A leaning strut braces the camera posts of a rover and sets them plumb. It runs from a fork on the deck up to the posts, at 35 degrees above level. Design its lower, longer member.

1. Datum: the lower pin's axis, where it crosses the strut's centreline.
2. The fork is 40.4 mm wide inside, with an 8 mm pin 30.2 mm from its floor, on which a screw head stands 4.4 mm high. The strut must swing freely there while it is fitted.
3. At the upper end sits an aluminium adjuster block, 40 mm square, its lower face 306 mm from the datum.
4. An M12 rod runs through the block on the centreline, and may enter this member by 50 mm as the strut is shortened.
5. Load: 760 N, push or pull.
6. Outdoors, two a year.

The rod has to disappear into the member, so it must be hollow. A 40 x 40 x 3 mm tube of 6063 also fills the fork with 0.2 mm each side, and matches the block's outline, which is welded on to close the end. That play is nominal: an extruded tube may come 0.3 mm or more oversize, so each is tried in its fork before welding, and its sides are filed there if it binds.

The load is small for it: 760 N on 444 mm2 is 1.7 MPa. At the pin two 3 mm walls share it, 760 / (2 x 3 x 8) = 16 MPa.

The tube is sawn square, 320 mm long, and runs 14 mm past the pin. Its lower corners then swing on a radius of 24.4 mm (20 and 14 mm), clear of the screw head on the fork's floor, 25.8 mm from the pin. One 8.2 mm hole is drilled through both side walls for the pin. Nothing else needs machining, as all adjustment is in the rod.

CAD program (FreeCAD, mm):

```python
"""Stay tube."""

import FreeCAD as App
import Part
from FreeCAD import Vector

TUBE, TUBE_WALL, TUBE_CORNER = 40, 3, 1
PIN_HOLE = 8.2
STAY_TUBE = (-14, 306)


def extent(span):
    return span[1] - span[0]


def square_bar(size):
    """Square bar centred on the z axis, over the length of the stay tube."""
    corner = Vector(-size / 2, -size / 2, STAY_TUBE[0])
    return Part.makeBox(size, size, extent(STAY_TUBE), corner)


outside = square_bar(TUBE)
corners = [e for e in outside.Edges if e.BoundBox.ZLength > 1]
outside = outside.makeFillet(TUBE_CORNER, corners)

tube = outside.cut(square_bar(TUBE - 2 * TUBE_WALL))

pin_hole = Part.makeCylinder(PIN_HOLE / 2, TUBE, Vector(-TUBE / 2, 0, 0), Vector(1, 0, 0))
tube = tube.cut(pin_hole)

result = tube
Part.show(result)
```
